This wheel takes the drive from a servo's first gear and passes it to a small pinion above, on the same axle. A fixed nylon dome stands in the way, and the wheel must turn round it.

Heights are from the wheel's underside.
- Driving pinion: 12 teeth, module 0.3, 20 degrees, shift +0.4, axis 9.6 mm away, covering heights 0 to 2.
- Dome: 6.8 mm across up to 0.95, then a post of 4.6 mm up to 3.8.
- Upper pinion: its spigot, 3.425 mm across, fills 3.8 to 5.8 and rests on the post.
- Another gear on the driving pinion's axle is 7.3 mm across from 2.05 to 6.15, and 15.3 mm across above that.

At stall it carries 0.107 N m. It runs at up to 900 rpm in grease. Output: 30,000 servos a year, one wheel each.

The dome rules out a flat wheel, so this one is a bell: teeth at the bottom, a hollow over the dome, and a solid crown that holds the pinion.

The hollow is 7.4 mm across, which clears the dome by 0.3 mm all round, and 3.9 deep, 0.1 more than the post. With 1 mm walls the bell is 9.4 mm outside. The neighbouring gear reaches to 9.6 − 3.65 = 5.95 mm from this axis, so 1.25 mm stay free. The crown ends at 5.8, below the larger gear.

Centres of 9.6 mm give 52 teeth. The tooth force is 0.107 / 0.0078 = 14 N, and on a 1.6 mm face that makes about 80 MPa at the root. Brass carries this, and C360 turns quickly, which matters with so much to bore out.

The crown's hole is 3.4 mm, 0.025 under the spigot, for a press fit. The bell is turned from bar, then hobbed on that bore.

The part in FreeCAD (millimetres):

```python
"""Second wheel."""

import math
import FreeCAD as App
import Part
from FreeCAD import Vector

MESH_2 = (0.3, 12, 52, 0.4, 0.035)
PINION_THINNING = 0.01  # the wheel's teeth give the rest of the backlash
PRESSURE_ANGLE = 20


def wheel_of(mesh):
    return dict(module=mesh[0], teeth=mesh[2], shift=-mesh[3], backlash=mesh[4] - PINION_THINNING)


LEAD_IN = 0.15
WHEEL_2_T = 1.6
SPIGOT_2_D = 3.4
BELL_D, BELL_BORE, BELL_H, BELL_DEPTH = 9.4, 7.4, 5.8, 3.9


def teeth(module, teeth, shift, backlash, z=0, pressure_angle=PRESSURE_ANGLE):
    """An involute gear's section at height z, with a tooth on +X."""
    alpha, pitch = math.radians(pressure_angle), module * teeth / 2
    base, tip, root = pitch * math.cos(alpha), pitch + module * (1 + shift), pitch - module * (1.25 - shift)
    involute = lambda a: math.tan(a) - a
    thickness = module * (math.pi / 2 + 2 * shift * math.tan(alpha)) - backlash
    half = lambda r: thickness / (2 * pitch) + involute(alpha) - involute(math.acos(min(base / r, 1)))
    polar = lambda r, a: Vector(r * math.cos(a), r * math.sin(a), z)
    radii = [root + (tip - root) * k / 4 for k in range(5)]
    step = 2 * math.pi / teeth

    def spline(points):
        curve = Part.BSplineCurve()
        curve.interpolate(points)
        return curve.toShape()

    edges = []
    for k in range(teeth):
        a = k * step
        edges.append(spline([polar(r, a - half(r)) for r in radii]))
        edges.append(Part.Arc(polar(tip, a - half(tip)), polar(tip, a), polar(tip, a + half(tip))).toShape())
        edges.append(spline([polar(r, a + half(r)) for r in reversed(radii)]))
        edges.append(Part.Arc(polar(root, a + half(root)), polar(root, a + step / 2), polar(root, a + step - half(root))).toShape())
    return Part.Face(Part.Wire(edges))


wheel = teeth(**wheel_of(MESH_2)).extrude(Vector(0, 0, WHEEL_2_T))
bell = Part.makeCylinder(BELL_D / 2, BELL_H - 0.3)
bell_chamfer = Part.makeCone(BELL_D / 2, BELL_D / 2 - 0.3, 0.3, Vector(0, 0, BELL_H - 0.3))
wheel = wheel.fuse(bell.fuse(bell_chamfer)).removeSplitter()
wheel = wheel.cut(Part.makeCylinder(BELL_BORE / 2, BELL_DEPTH))
wheel = wheel.cut(Part.makeCylinder(SPIGOT_2_D / 2, BELL_H))
wheel = wheel.cut(Part.makeCone(SPIGOT_2_D / 2, SPIGOT_2_D / 2 + LEAD_IN, LEAD_IN, Vector(0, 0, BELL_H - LEAD_IN)))

result = wheel.removeSplitter()
Part.show(result)
```
